- Upright wall along a pallet shuttle's body, beside the battery. It ties the two end plates together, holds up the floor and supports the deck.
- Datum: mid-length, heights from the rail.
- End plates' inner faces at ±443; floor's top at 54; deck's underside at 178.
- A second frame rises 48 mm through the wall. Its cross ties are 20 thick, centred at ±377, with their tops at 72 before rising. Its shaft is 25 across, at +277, and rises from height 48 to 96. Beyond ±360 its foot plates rise to 72.
- Hoses cross at height 164, in clamps 16 high centred at −376, −244 and +268, with M4 screws 40 apart. Power leads are clipped at −45 and +115 by M5 screws.
- Room for its thickness: 18.
- 400 a year, indoors.

The wall has to be continuous from end to end, yet let another frame rise through it. I cut it by laser from 10 mm S355, 886 mm long, and weld it to floor and end plates. Its top edge lies at 156, so that a clamp 16 mm high centres its hoses at 164. Three tabs, 30 mm wide, rise from there to the deck at 178, and cables and hoses cross between them.

The tie slots are 24 mm wide and the shaft slot 29 mm, which leaves 2 mm on each side. The tie slots end at 126, 6 mm above the raised tie, with corners of 8 mm radius; 30 mm of steel remain above them. Beyond ±357 the lower edge steps up to 78, clear of the rising feet.

The clamps' and clips' threads go into the top edge, 11 mm deep, and are tapped after welding.

The part in CadQuery (millimetres):

```python
"""Partition, drawn lying down: x runs along the wall from mid-length, y is the height above the rail, z the thickness."""

import cadquery as cq

LENGTH = 1032
HEIGHT = 180
CHANGE_STROKE = 48  # leaves the idle wheels 12 clear of level rails
LANE_Z = 48
LANE_Y = 277
WHEEL_FACE = 58
PLATE_T = 15
PARTITION_T = 10
FLOOR_T = 8
FRAME_Z0 = 46
FLOOR_Z = FRAME_Z0 + FLOOR_T
END_OUT = LENGTH / 2 - WHEEL_FACE
END_IN = END_OUT - PLATE_T
PARTITION_Z = 156
PROPS_Y = (-125, 35, 195)
PROP_W = 30
FLOOR_FRONT = -357
SHAFT_SLOT = 29
SHAFT_SLOT_Z = LANE_Z + CHANGE_STROKE
FOOT_NOTCH_Z = 78
PLAY = 2
SHEET = 2
TIE_Y = 367
TIE_T = 20
TIE_Z1 = 72
TIE_MID = TIE_Y + TIE_T / 2
PARTITION_SLOT_Z, PARTITION_SLOT_R = TIE_Z1 + CHANGE_STROKE + 6, 8  # top and corners of a tie's slot in a partition
POWER_CLIPS_Y, CLIP_TAP = (-45, 115), 11  # on the partitions: they hold the pairs of leads to drive and pump
CLAMP_SCREWS = 40
CLAMPS_Y = (-376, -244, 268)
PITCH = {3: 0.5, 4: 0.7, 5: 0.8, 6: 1, 8: 1.25, 10: 1.5, 12: 1.75}
DRILL_POINT = 0.3  # 118 degrees: times the diameter


def tapped(m, depth):
    """A blind thread down from the origin, drilled two pitches deeper, that ends in the drill's point."""
    pitch = PITCH[m]
    d = tap_drill(m, pitch)
    drilled = depth + 2 * pitch
    return (
        cq.Workplane("XY")
        .polyline([
            (0, 0),
            (m / 2, 0),
            (m / 2, -depth),
            (d / 2, -depth),
            (d / 2, -drilled),
            (0, -drilled - DRILL_POINT * d),
        ])
        .close()
        .revolve(360, (0, 0), (0, 1))
    )


def tap_drill(m, pitch):
    return round(m - pitch + 0.001, 1)


def slot_from_below(x, width, top, corner):
    """A way for a tie or shaft that rises."""
    return (
        cq.Workplane("XY")
        .center(x, top / 2)
        .rect(width, top)
        .extrude(PARTITION_T)
        .edges("|Z")
        .fillet(corner)
    )


PARTITION_M4 = [(y + s * CLAMP_SCREWS / 2, PARTITION_Z, PARTITION_T / 2) for y in CLAMPS_Y for s in (-1, 1)]
PARTITION_M5 = [(y, PARTITION_Z, PARTITION_T / 2) for y in POWER_CLIPS_Y]

plate = (
    cq.Workplane("XY")
    .center(0, (FLOOR_Z + PARTITION_Z) / 2)
    .rect(2 * END_IN, PARTITION_Z - FLOOR_Z)
    .extrude(PARTITION_T)
)

# they carry the deck; cables and hoses cross between them
props = (
    cq.Workplane("XY")
    .pushPoints([(y, (PARTITION_Z + HEIGHT - SHEET) / 2) for y in PROPS_Y])
    .rect(PROP_W, HEIGHT - SHEET - PARTITION_Z)
    .extrude(PARTITION_T)
)
plate = plate.union(props)

plate = plate.cut(slot_from_below(LANE_Y, SHAFT_SLOT, SHAFT_SLOT_Z + SHAFT_SLOT / 2, 14))

foot_notches = (
    cq.Workplane("XY")
    .pushPoints([(s * (END_IN - FLOOR_FRONT) / 2, (FLOOR_Z + FOOT_NOTCH_Z) / 2) for s in (-1, 1)])
    .rect(END_IN + FLOOR_FRONT, FOOT_NOTCH_Z - FLOOR_Z)
    .extrude(PARTITION_T)
)
plate = plate.cut(foot_notches)
for s in (-1, 1):
    plate = plate.cut(slot_from_below(s * TIE_MID, TIE_T + 2 * PLAY, PARTITION_SLOT_Z, PARTITION_SLOT_R))

for points, m in ((PARTITION_M4, 4), (PARTITION_M5, 5)):
    for point in points:
        plate = plate.cut(tapped(m, CLIP_TAP).translate(point))

result = plate
```
